In a dispenser's head, this link hangs a block of four valves from a vertical slide. Datum: the slide's seat plane, level with the valve block's underside; y forward, z up.

- Slide: 24 mm wide, z 97 to 143, M4 threads at z 110 and 130. Two 4 mm dowels at z 102 and 138 stand 6.8 mm proud.
- Valve block: z 0 to 32, M4 threads on the centre line at z 8 and 24. Its seat can be cut to suit; the valves' axes lie at y 15.3.
- The valves' 3 mm leads run to the rear at x ±9, just above the block.
- Worst load: 60 N to the rear at x -81, z 142, applied through the valve block.
- Nozzles must return to the same place after service.
- 30 a year.

The load reaches the arm from below, so bending is greatest just above the valve block: 60 N × 110 mm = 6.6 N m. The leads leave 15 mm between them there, and a 12 mm waist keeps 1.5 mm off each. With 8 mm of thickness the waist has 12 × 8²/6 = 128 mm³, so the stress is 52 MPa, and 89 MPa at most at the upper screw hole. 6061-T6 bears that, with 4.9 N m of twist besides.

Above the leads, from about z 68 to 84, the arm widens to the slide's full 24 mm, with 10 mm radii, for a broad seat round screws and dowels.

For a repeatable position, one dowel fits a reamed hole and the other a slot along their line, so the pair can't bind. The outline and holes are milled from the front in one setting, and the back is then faced to thickness.

CAD program (FreeCAD, mm):

```python
"""Z arm. Hangs the valve holder from the carriage; the valves' leads pass its waist. Origin: rear face, lower end."""

import FreeCAD as App
import Part
from FreeCAD import Vector


def spaced(count, pitch, middle=0):
    return [middle + (k - (count - 1) / 2) * pitch for k in range(count)]


def at_y(y, points):
    return [Vector(x, y, z) for x, z in points]


CLEARANCE = {2: 2.4, 2.5: 2.9, 3: 3.4, 4: 4.5, 5: 5.5, 6: 6.6}
DOWEL_D = 4
DOWEL_PLAY = 0.05
Z_CARRIAGE_W = 24
Z_CARRIAGE_Z = (276, 322)
Z_ARM_T = 8
Z_ARM_WAIST = 12
Z_ARM_SCREWS = [(0, 289), (0, 309)]
Z_ARM_DOWELS = [(0, 281), (0, 317)]
HOLDER_Z = 179
HOLDER_H = 32
HOLDER_SCREWS = [(0, z) for z in spaced(2, 16, HOLDER_Z + HOLDER_H / 2)]
INWARD = Vector(0, 1, 0)


def plate(corners, thickness):
    """A plate with its rear face on y = 0, through corners (x, z, radius)."""
    points = at_y(0, [c[:2] for c in corners])
    solid = Part.Face(Part.makePolygon(points + points[:1])).extrude(INWARD * thickness)
    for x, z, radius in corners:
        middle = Vector(x, thickness / 2, z)
        edges = [e for e in solid.Edges if e.CenterOfMass.distanceToPoint(middle) < 0.001]
        solid = solid.makeFillet(radius, edges)
    return solid


def symmetric(half):
    """The corners of the right half, and their mirror images."""
    return half + [(-c[0], *c[1:]) for c in half[::-1]]


def holes(points, d, depth):
    """Plain holes that start on the rear face."""
    return [Part.makeCylinder(d / 2, depth, p, INWARD) for p in points]


def slot(point, length, width, depth):
    """A slot along z that starts on the rear face."""
    r, h = width / 2, (length - width) / 2
    a, b = point + Vector(r, 0, -h), point + Vector(r, 0, h)
    c, d = point + Vector(-r, 0, h), point + Vector(-r, 0, -h)
    top, bottom = point + Vector(0, 0, length / 2), point - Vector(0, 0, length / 2)
    wire = Part.Wire([
        Part.LineSegment(a, b).toShape(),
        Part.Arc(b, top, c).toShape(),
        Part.LineSegment(c, d).toShape(),
        Part.Arc(d, bottom, a).toShape(),
    ])
    return Part.Face(wire).extrude(INWARD * depth)


def lowered(points, z):
    """Points (u, z) measured from a piece's lower edge at z."""
    return [(u, v - z) for u, v in points]


def hole_and_slot(points, dowel, depth):
    """For a pair of dowels: the reamed hole locates, and the slot, along their line, clocks."""
    return holes(points[:1], dowel + DOWEL_PLAY, depth) + [slot(points[1], dowel + 1.5, dowel + DOWEL_PLAY, depth)]


wide, slim, height = Z_CARRIAGE_W / 2, Z_ARM_WAIST / 2, Z_CARRIAGE_Z[1] - HOLDER_Z
arm = plate(symmetric([(slim, 0, 2), (slim, 68, 10), (wide, 84, 10), (wide, height, 3)]), Z_ARM_T)
arm = arm.cut(holes(at_y(0, lowered(Z_ARM_SCREWS + HOLDER_SCREWS, HOLDER_Z)), CLEARANCE[4], Z_ARM_T))
arm = arm.cut(hole_and_slot(at_y(0, lowered(Z_ARM_DOWELS, HOLDER_Z)), DOWEL_D, Z_ARM_T))

result = arm
Part.show(result)
```
